Left half of the gearbox that drives a toy robot's legs. Datum: front hip axis, on the plane where both halves meet. Places are (back, up).

- Hip pins, 5 mm: (0, 0) and (16, 0). On the front one the leg's hub starts 19 out.
- Crank journal, 8 mm: (0.4, 22); 60 rpm. The crank's disc starts 19 out. The gear on its shaft, 20 across, ends 6 out and can slide to 7.2.
- Gear shafts, 2 × 27 mm, centred on the joint: (8.4, 47.8), (2.8, 38.9), (9.3, 30.0). Their gears end 2.0, 0.2 and 7.2 out and need 0.4, 0.2 and 0.2 of play there. Gate remains up to 3.5 across may stand round their bores.
- Motor, upright: 20 across, 15 over flats, 25 long, shaft down; front face at (8.4, 60.8). Its bosses are 6 across below and 10 above; solder tags stand on top, 7 before and behind its axis.
- Right half: screw posts at (8, 8.6), (-5.9, 50.4), (23.2, 80.5).
- Torso: a screw from behind at (-2, 44), 18.6 out. Ribs in the torso take the legs' load off that screw. They meet the case in front at (-11.8, 21), behind at (20.8, 12) and (28, 80), at the side 15.75 out, and on top 87.9 up.
- Worst load: 70 N at a foot, 142 below the hips, sideways or fore and aft. Fore and aft, the leg's lever stops against the rear hip pin, 24 out.
- 100,000 a year.

The bearings of this side all sit in one ABS moulding, so the tool fixes the gear centres and no bushes are needed. It is a half box, 15.6 mm deep with 1.6 mm walls. Ribs cradle the motor, and sunk tubes take the three screw heads.

The hip bosses run out to 18.8 mm, close to the leg's hub, for the widest support. A sideways 70 N makes 9.9 N m. Over the 30.6 mm between the bearing lands of both halves that is 325 N, and on 5 × 7 mm it presses with 9 MPa. The bores need draft to leave the mould, so only their outer 7 mm is straight and bears.

Fore and aft, the same 70 N loads the two hip pins against each other, 16 mm apart: 621 N on each, 24 mm out. This sets the 7 mm. On a land of 3 mm, which is enough for the crank's journal, the near end would take 741 N, or 49 MPa; ABS yields at about 45, and the hip bores would be crushed out of round. On 7 mm it takes 798 N, or 23 MPa. The right half bears the other leg in the same way, so its designer is asked for the same 7 mm.

The gear shafts lie captive in blind holes. Round each stands a 5.5 mm boss that ends where the gear's play does. A recess 3.8 mm across and 0.6 deep clears the gate remains, so the gear runs on the clean rim outside them. An ear with an open slot takes the torso screw.

CAD program (CadQuery, mm):

```python
"""Gearbox left."""

from math import asin, cos, degrees, radians, sin, tan
import cadquery as cq

WALL = 2
THIN_WALL = 1.6
RIB = 1.4
BOSS_DRAFT = 0.7
BORE_DRAFT = 0.55
SNUG, RUNNING = 0.07, 0.1  # by which a bore is over a hip pin that it holds, or over the crank's journal, which turns in it
LAND = 3  # of a drafted bore is straight and bears
HIP_LAND = 7  # the same for the hip pins: 70 N at a foot, fore and aft, presses with 23 MPa
FAR = 45  # a level beyond every skin
SCREW_HOLE = 2.8
POST = 5.5
WELL = 8.4
WELL_BORE = 5.5
WELL_FLOOR = 1.8
SOCKET = 1.2
HIP_Y = -10
HIP_Z = 142
STRIDE = 8
BAR_BEHIND = 16
HIP_PIN = 5
MODULE = 0.5
PINION_TEETH = 10
SECOND_TEETH = 32
THIRD_TEETH = 34
OUTPUT_TEETH = 38
TRAIN_ANGLES = (42, 126, 58)  # from the crank up to the crown
CRANK_THROW = 4
CRANK_ABOVE = 22
CRANK_HUB = 8
CROWN_X = (-8.7, -4.5, -3.05, 2)
SECOND_X = (-8.2, -5.2, 0.2)
THIRD_X = (-4.4, -1.4, 1.6, 7.2)
GEAR_FLOAT = 0.2  # at each end; the crown has both on the left, as its teeth thrust it to the right
GEAR_SHAFT_LONG = 27
GEAR_SHAFT_HOLE = 2.04
GEAR_BORE = 2.1
GATE_RING = 0.7  # the width of the gate round a gear's bore
GATE_BOSS, GATE_RECESS, GATE_RECESS_DEEP = 5.5, GEAR_BORE + 2 * GATE_RING + 0.3, 0.6  # the left bosses take what is left of that gate
CASE_HALF, CASE_BOSS, CASE_FRONT, CASE_BACK = 15.6, 18.8, -11.8, 20.8
CASE_TOP, CASE_BULGE, HIP_BOSS = 87.9, 28, 8.6
CASE = ((-5.4, -5, 4), (CASE_BACK, -5, 4), (CASE_BACK, 70, 3), (CASE_BULGE, 74.5, 4), (CASE_BULGE, CASE_TOP, 2.4), (-4, CASE_TOP, 2.4), (-4, 60, 3),
        (CASE_FRONT, 55, 4), (CASE_FRONT, 15, 6), (-5.4, 6.5, 4))
CASE_SCREWS = ((8, 8.6), (-5.9, 50.4), (23.2, 80.5))
CASE_EAR_AT, CASE_EAR_Y = (18.6, 186), -12  # measured in the torso: out from its middle and up from the floor, then back from its middle; HIP_Y and HIP_Z lead back to the hip axis
MOTOR_CAN = 20
MOTOR_FLATS = 15
MOTOR_LONG = 25
MOTOR_NOSE = 6
MOTOR_TAIL = 10
MOTOR_TAGS = 7


def polar(radius, angle, centre=(0, 0)):
    return centre[0] + radius * cos(radians(angle)), centre[1] + radius * sin(radians(angle))


def slant(angle):
    return tan(radians(angle))


CRANK_ANGLE = 90 - degrees(asin(CRANK_ABOVE * slant(STRIDE) / CRANK_THROW))
CRANK_AT = (polar(CRANK_THROW, CRANK_ANGLE)[1] * slant(STRIDE), CRANK_ABOVE)
THIRD_AT = polar(MODULE * (OUTPUT_TEETH + PINION_TEETH) / 2, TRAIN_ANGLES[0], CRANK_AT)
SECOND_AT = polar(MODULE * (THIRD_TEETH + PINION_TEETH) / 2, TRAIN_ANGLES[1], THIRD_AT)
CROWN_AT = polar(MODULE * (SECOND_TEETH + PINION_TEETH) / 2, TRAIN_ANGLES[2], SECOND_AT)
MOTOR_AT = (CROWN_AT[0], CROWN_AT[1] + 13)
GEAR_SEATS = ((CROWN_AT, CROWN_X), (SECOND_AT, SECOND_X), (THIRD_AT, THIRD_X))


def turned(profile, at, start, way=1):
    """A solid of revolution from corners (radius, along) about the x direction through at (y, z), from level start."""
    return (
        cq.Workplane("XZ", origin=(start, *at))
        .polyline([(way * along, radius) for radius, along in profile])
        .close()
        .revolve(360, (0, 0), (1, 0))
    )


def peg(at, d, start, end):
    """A round boss or hole, d across at level start and widening by draft toward level end."""
    long = abs(end - start)
    profile = ((0, 0), (d / 2, 0), (d / 2 + long * slant(BOSS_DRAFT), long), (0, long))
    return turned(profile, at, start, 1 if end > start else -1)


def bearing(at, d, start, land=LAND):
    """A bore with a straight land at level start, behind which it opens by its draft toward the seam."""
    profile = ((0, 0), (d / 2, 0), (d / 2, land), (d / 2 + (start - land) * slant(BORE_DRAFT), start), (0, start))
    return turned(profile, at, start, -1)


def rib(at, size, start, end):
    """A rib of that size at its tip, at level start, which thickens toward level end."""
    long = end - start
    grow = 2 * long * slant(BOSS_DRAFT)
    root = cq.Plane(origin=(end, *at), xDir=(0, 1, 0), normal=(-1, 0, 0))
    return cq.Workplane(root).rect(size[0] + grow, size[1] + grow).extrude(long, taper=BOSS_DRAFT)


def well_hole(at):
    """In each well: the socket for the post, the hole through the floor and the bore for the head."""
    mouth = [(0, -SOCKET), (POST / 2 + 0.3, -SOCKET), (POST / 2 + 0.08, 0), (SCREW_HOLE / 2, 0)]
    bore = [(SCREW_HOLE / 2, WELL_FLOOR), (WELL_BORE / 2, WELL_FLOOR), (WELL_BORE / 2 + FAR * slant(BOSS_DRAFT), WELL_FLOOR + FAR), (0, WELL_FLOOR + FAR)]
    return turned(mouth + bore, at, SOCKET)


def case_body(inset=0):
    face = cq.Face.makeFromWires(cq.Wire.makePolygon([cq.Vector(0, y, z) for y, z, _ in CASE], close=True))
    for y, z, radius in CASE:
        corner = min(face.Vertices(), key=lambda v: (v.Center() - cq.Vector(0, y, z)).Length)
        face = face.fillet2D(radius, [corner])
    wire = face.outerWire()
    if inset:
        wire = wire.offset2D(-inset)[0]
    return cq.Workplane("YZ").add(wire).toPending().extrude(CASE_HALF - inset, taper=BOSS_DRAFT)


def motor_seat():
    """The can, both bosses and the solder tags, with their play."""
    y, z = MOTOR_AT
    flats = cq.Workplane("XY", origin=(0, y, z)).box(MOTOR_FLATS + 0.1, 30, 100)
    can = cq.Workplane("XY", origin=(0, y, z - 0.03)).circle((MOTOR_CAN + 0.1) / 2).extrude(MOTOR_LONG + 0.06).intersect(flats)
    nose = cq.Workplane("XY", origin=(0, y, z - 3)).circle((MOTOR_NOSE + 0.1) / 2).extrude(3)
    behind = cq.Workplane("XY", origin=(0, y, z + MOTOR_LONG))
    tail = behind.circle((MOTOR_TAIL + 0.2) / 2).extrude(30 - MOTOR_LONG)
    tags = cq.Workplane("XY", origin=(0, y, z + MOTOR_LONG)).rect(4, 2 * MOTOR_TAGS + 3).extrude(30 - MOTOR_LONG)
    return [can, nose, tail, tags]


def case_ear():
    """Takes a screw into the torso, in a slot that is open to the side."""
    x, y, z = CASE_EAR_AT[0], CASE_EAR_Y - HIP_Y, CASE_EAR_AT[1] - HIP_Z
    start = CASE_HALF - 1
    plate = cq.Workplane("YZ", origin=(start, y + 1.1, z)).rect(2.2, 9).extrude(x + POST / 2 - start, taper=BOSS_DRAFT)
    slot = cq.Workplane("XZ", origin=(x + 3, 0, z)).slot2D(6 + SCREW_HOLE, SCREW_HOLE).extrude(10, both=True)
    return plate.cut(slot)


def make_gearbox_left():
    """The screws enter from the left. The gear shafts lie captive in blind holes."""
    pins = ((0, 0), (BAR_BEHIND, 0))
    thrust_faces = [(at, steps[-1] + GEAR_FLOAT * (1 + (at == CROWN_AT))) for at, steps in GEAR_SEATS]

    inner = [peg(at, GATE_BOSS, level, FAR) for at, level in thrust_faces]
    inner += [peg(at, HIP_BOSS - 0.4, 11, FAR) for at in pins]
    # Tubes that sink the screws' heads down to the posts
    inner += [peg(at, WELL, 0, FAR) for at in CASE_SCREWS]
    # The motor's front wall and cradle
    inner += [rib((MOTOR_AT[0], MOTOR_AT[1] + z), (23, RIB), 0, CASE_HALF) for z in (-RIB / 2 - 0.13, 6, 18)]
    inner += [rib(at, (WELL, WALL), WALL, CASE_HALF) for at in CASE_SCREWS[1:]]
    room = case_body(THIN_WALL)
    for solid in inner:
        room = room.cut(solid)

    part = case_body()
    for at, d in (*((at, HIP_BOSS) for at in pins), (CRANK_AT, CRANK_HUB + 3.6)):
        part = part.union(peg(at, d, CASE_BOSS, CASE_HALF))
    part = part.union(case_ear()).cut(room)

    holes = motor_seat()
    # For both hip pins and the crank's journal
    holes += [bearing(at, HIP_PIN + SNUG, CASE_BOSS, HIP_LAND) for at in pins]
    holes += [bearing(CRANK_AT, CRANK_HUB + RUNNING, CASE_BOSS)]
    holes += [bearing(at, GEAR_SHAFT_HOLE, GEAR_SHAFT_LONG / 2 + 0.15) for at, _ in GEAR_SEATS]
    holes += [peg(at, GATE_RECESS, level + GATE_RECESS_DEEP, level) for at, level in thrust_faces]
    holes += [well_hole(at) for at in CASE_SCREWS]
    for hole in holes:
        part = part.cut(hole)
    return part


result = make_gearbox_left()
```
